The lower front panel of a floor-cleaning robot, a plastic moulding of about 0.3 kg with its lamps, needs a hold near its middle. It has two 8 mm bosses for 4.2 mm tapping screws driven from behind, 130 mm either side of the centreline and 17 mm above the top of the steel deck; their flat ends lie in one upright plane, at least 20 mm behind the deck's front edge, and the next piece on the deck begins 44 mm behind that plane. The place is indoors but damp, and 2,000 are needed a year.

Both bosses must seat in one plane and at one height, so I make one angle across both instead of two small ones that would each need setting. It is 2 mm S235, laser-cut with a single bend, and is welded to the deck and powder-coated with it. The panel weighs little, so thickness is not a matter of strength.

The upright leg is 27 mm high and puts the 4.5 mm holes 17 mm above the deck. The foot runs 17 mm to the rear, well short of the next piece, and leaves a driver's way to the screws. At 284 mm long, the angle goes 12 mm past each hole.

The model, in build123d:

```python
"""Fascia bracket, in the robot's coordinates: x from the centreline, z up from the floor, front towards -y.

The deck's top lies at z = 283, and the flat ends of the bosses at y = -322.
"""

import math
from build123d import *

FASCIA_BOSSES = [(-130, 300), (130, 300)]
FASCIA_BOSS_Y = -322
LIGHT_PLATE = 2
DECK_TOP = 283
ADD = Mode.ADD
CUT = Mode.SUBTRACT
X, Y, Z = Vector(1, 0, 0), Vector(0, 1, 0), Vector(0, 0, 1)
WAYS = {"x": X, "y": Y, "z": Z}


def across(axis, at):
    """The sketch plane square to an axis; its coordinates are (y, z), (x, z) or (x, y)."""
    return {"x": Plane.YZ.offset(at), "y": Plane.XZ.offset(-at), "z": Plane.XY.offset(at)}[axis]


def outline(corners):
    """A sketch of a polygon of (u, v) or (u, v, corner radius)."""
    with BuildSketch() as sketch:
        Polygon(*[c[:2] for c in corners], align=None)
        for u, v, radius in [c for c in corners if len(c) > 2 and c[2]]:
            fillet(sketch.vertices().sort_by_distance((u, v, 0))[0], radius)
    return sketch.face()


def slab(axis, start, end, corners, mode=ADD):
    """Sketches an outline across an axis and extrudes it from start to end."""
    return extrude(across(axis, start) * outline(corners), amount=end - start, dir=WAYS[axis], mode=mode)


def pegs(axis, start, end, places, d, draft=0):
    """Cylinders along an axis; with draft they narrow from diameter d at start."""
    way, length = WAYS[axis] * math.copysign(1, end - start), abs(end - start)
    feet = [Plane(across(axis, start).from_local_coords((u, v, 0)), z_dir=way) for u, v in places]
    if draft:
        return [Solid.make_cone(d / 2, d / 2 - length * math.tan(math.radians(draft)), length, foot) for foot in feet]
    return [Solid.make_cylinder(d / 2, length, foot) for foot in feet]


def holes(axis, start, end, places, d, draft=0):
    add(pegs(axis, start, end, places, d, draft), mode=CUT)


def strip(line, t, bend=1):
    """The section of a bent sheet: line is one face, the thickness t lies to its left, and the inner radius is bend times t."""
    ways = [(Vector(*b) - Vector(*a)).normalized() for a, b in zip(line, line[1:])]
    near, far = [], []
    for point, before, after in zip(line, [ways[0], *ways], [*ways, ways[-1]]):
        other = Vector(*point) + Z.cross(before + after) * t / (1 + before.dot(after))
        turn = round(before.cross(after).Z, 6)
        near.append((*point, (bend + (turn > 0)) * t * bool(turn)))
        far.append((other.X, other.Y, (bend + (turn < 0)) * t * bool(turn)))
    return near + far[::-1]


with BuildPart() as bracket:
    slab("x", -142, 142, strip([(FASCIA_BOSS_Y, 310), (FASCIA_BOSS_Y, DECK_TOP), (FASCIA_BOSS_Y + 17, DECK_TOP)], LIGHT_PLATE))
    holes("y", FASCIA_BOSS_Y, FASCIA_BOSS_Y + LIGHT_PLATE, FASCIA_BOSSES, 4.5)

result = bracket.part
```
